Both ends of our robot need a light, stiff cover that shrugs off bumps. We make 400 a year and can't pay for a large injection mould.

Datum: the seam where the sides end, the centre line and the floor. The body outline is 840 mm wide and bows out to 210 mm from the seam, with flanks at 15 degrees, a nose radius of 400 mm and corner radii of 135 mm. A light band starts 312 mm up. A scanner looks out all round below 88 mm, except within 6 mm of the seam. There the cover reaches down to a lower skirt, whose top is 54 mm up. A camera behind the middle needs a 28 mm round window 285 mm up and one of 36 x 22 mm at 234 mm. Four M5 threads stand square to the flanks, 262 mm either side of the centre line, at heights of 112 and 274 mm; their seats are 23.4 mm inside the outline and take a thin rubber pad.

A bowed shell of this size without a large mould points to vacuum forming: 4 mm ABS sheet over a raised tool, which draws down to about 2.4 mm. Folded metal can't follow the curved nose and corners with ribs across them.

A plain wall of 2.4 mm would drum and dent, so four ribs run round it, 54 mm apart and 16 mm deep. They slope 12 degrees and have rounded tips and roots, so the sheet flows over them and releases. Flanges at the seam tie the ribs' ends together and close the grooves between them; the hollow ribs stay open there, toward the sides. The ends of the shell lean 3 degrees for the same release.

After forming, a router trims the lower edge to 88 mm for the scanner, apart from the last 6 mm at the seam, and cuts both camera windows, which sit clear of the ribs. The four screw holes are on the flat flanks, also clear of the ribs. They are 6.6 mm for M5 screws, because formed walls scatter.

The model, in CadQuery:

```python
"""End cover."""

import cadquery as cq
from math import copysign, cos, radians, sin, tan

HALF_W = 420
HALF_L = 695
SEAM_Y, SEAM_GAP = 485, 0.5  # where the sides meet the bowed ends
NOSE_R, FLANK, CORNER_R = 400, 15, 135
APEX = HALF_L - SEAM_Y + NOSE_R * (1 / cos(radians(FLANK)) - 1)  # where the flanks cross, from the seam
WALL_IN, RIB_IN = 20, 4
RIB_Z, RIB_PITCH, RIBS, RIB_TIP_R, RIB_ROOT_R, RIB_DRAFT = 98, 54, 4, 4, 3, 12
COVER_T, COVER_DRAFT = 2.4, 3
COVER_Z, COVER_TOP, COVER_HALF_W, SLOT_TOP, SLOT_START = 55, 311, HALF_W - 1, 88, 6
COVER_SCREW_X, COVER_SCREW_Z = 262, (112, 274)
LENS_Z, LENS_D, PANE_Z, PANE = 285, 28, 234, (36, 22)
Z = cq.Vector(0, 0, 1)


def outline(plane, corners):
    """An open line through (x, y) corners; (x, y, radius) is a rounded one."""
    line = cq.Workplane(plane).moveTo(*corners[0][:2])
    for before, (x, y, *radius), after in zip(corners, corners[1:], corners[2:]):
        if not radius:
            line = line.lineTo(x, y)
            continue
        r, corner = radius[0], cq.Vector(x, y)
        back = (cq.Vector(before[:2]) - corner).normalized()
        ahead = (cq.Vector(after[:2]) - corner).normalized()
        half = back.getAngle(ahead) / 2
        start, end = corner + back * (r / tan(half)), corner + ahead * (r / tan(half))
        middle = corner + (back + ahead).normalized() * (r / sin(half) - r)
        line = line.lineTo(start.x, start.y).threePointArc((middle.x, middle.y), (end.x, end.y))
    return line.lineTo(*corners[-1][:2])


def both_sides(half):
    """Corners, followed by their mirror image about x = 0."""
    return half + [(-x, *rest) for x, *rest in half[::-1] if x]


def beside(path, by):
    """The path that runs parallel on the left."""
    moved = []
    for k, (x, y, *radius) in enumerate(path):
        near = [cq.Vector(c[:2]) for c in path[max(k - 1, 0):k + 2]]
        before, after = (near[1] - near[0]).normalized(), (near[-1] - near[-2]).normalized()
        shift = Z.cross(before + after) * (by / (1 + before.dot(after)))
        moved.append((x + shift.x, y + shift.y, *[r - copysign(1, before.cross(after).z) * by for r in radius]))
    return moved


def end_corners(inset=0, draft=0, start=SEAM_GAP):
    """The plan of a bowed end from seam to seam; y runs from the seam."""
    lean, fall = tan(radians(draft)), tan(radians(FLANK))
    y = (APEX - HALF_W * fall) / (1 - lean * fall)
    return beside(both_sides([(HALF_W - start * lean, start), (HALF_W - y * lean, y, CORNER_R), (0, APEX, NOSE_R)]), inset)


def end_plane(draft=0, start=SEAM_GAP):
    """The plane across the start of the end's plan, with x inward and y up."""
    a = radians(draft)
    x, y = end_corners(0, draft, start)[0]
    return cq.Plane(origin=(x, y, 0), xDir=(-cos(a), -sin(a), 0), normal=(-sin(a), cos(a), 0))


def on_flank(x, inset):
    """The point at x on the straight flank of an end."""
    return x, APEX - abs(x) * tan(radians(FLANK)) - inset / cos(radians(FLANK))


def flank_normal(x):
    return cq.Vector(copysign(sin(radians(FLANK)), x), cos(radians(FLANK)), 0)


def cover_line(low, high, crest=RIB_IN):
    """The outer line of the cover's section, as (inset, height) corners."""
    tip = crest - RIB_TIP_R * (1 / sin(radians(RIB_DRAFT)) - 1)
    root = (WALL_IN - tip) * tan(radians(RIB_DRAFT))
    line = [(WALL_IN, low)]
    for z in range(RIB_Z, RIB_Z + RIBS * RIB_PITCH, RIB_PITCH):
        line += [(WALL_IN, z - root, RIB_ROOT_R), (tip, z, RIB_TIP_R), (WALL_IN, z + root, RIB_ROOT_R)]
    return line + [(WALL_IN, high)]


def bowed_block(line):
    """All that lies inside a section line, round a bowed end."""
    low, high = line[0][1], line[-1][1]
    path = outline("XY", end_corners(0, COVER_DRAFT, -5))
    rim = (
        outline(end_plane(COVER_DRAFT, -5), line + [(3 * WALL_IN, high), (3 * WALL_IN, low)])
        .close()
        .sweep(path, transition="transformed")
    )
    core = (
        outline(cq.Plane(origin=(0, 0, low)), end_corners(2 * WALL_IN, COVER_DRAFT, -5))
        .close()
        .extrude(high - low)
    )
    return rim.union(core)


skin, seam = cover_line(COVER_Z, COVER_TOP), 2 * SEAM_GAP
beyond_seam = cq.Workplane("XY", origin=(0, seam, 0)).box(
    3 * HALF_W, 2 * APEX, 4 * COVER_TOP, centered=(True, False, True)
)
# the flanges that close the grooves between the ribs at the seam
flanges = cq.Workplane("XY", origin=(0, seam, COVER_Z)).box(
    2 * COVER_HALF_W, COVER_T, COVER_TOP - COVER_Z, centered=(True, False, False)
)
cover = (
    bowed_block(skin)
    .intersect(beyond_seam)
    .union(flanges)
    .cut(bowed_block(beside(skin, -COVER_T)))
)

mouth = cq.selectors.BoxSelector(
    (1 - COVER_HALF_W, seam - 0.1, COVER_Z + 1), (COVER_HALF_W - 1, seam + 0.1, COVER_TOP - 1)
)
cover = cover.edges(mouth).fillet(RIB_ROOT_R)

slot = cq.Workplane("XY", origin=(0, SLOT_START, 0)).box(
    2 * HALF_W, APEX - SLOT_START, SLOT_TOP, centered=(True, False, False)
)
lens = cq.Workplane("XZ", origin=(0, 0, LENS_Z)).circle(LENS_D / 2).extrude(-APEX)
pane = cq.Workplane("XZ", origin=(0, 0, PANE_Z)).rect(*PANE).extrude(-APEX).edges("|Y").fillet(3.5)
cover = cover.cut(slot).cut(lens).cut(pane)

for x in (-COVER_SCREW_X, COVER_SCREW_X):
    for z in COVER_SCREW_Z:
        flank = cq.Plane(origin=(*on_flank(x, WALL_IN), z), xDir=(0, 0, 1), normal=flank_normal(x))
        cover = cover.cut(cq.Workplane(flank).circle(6.6 / 2).extrude(2 * COVER_T, both=True))

result = cover
```
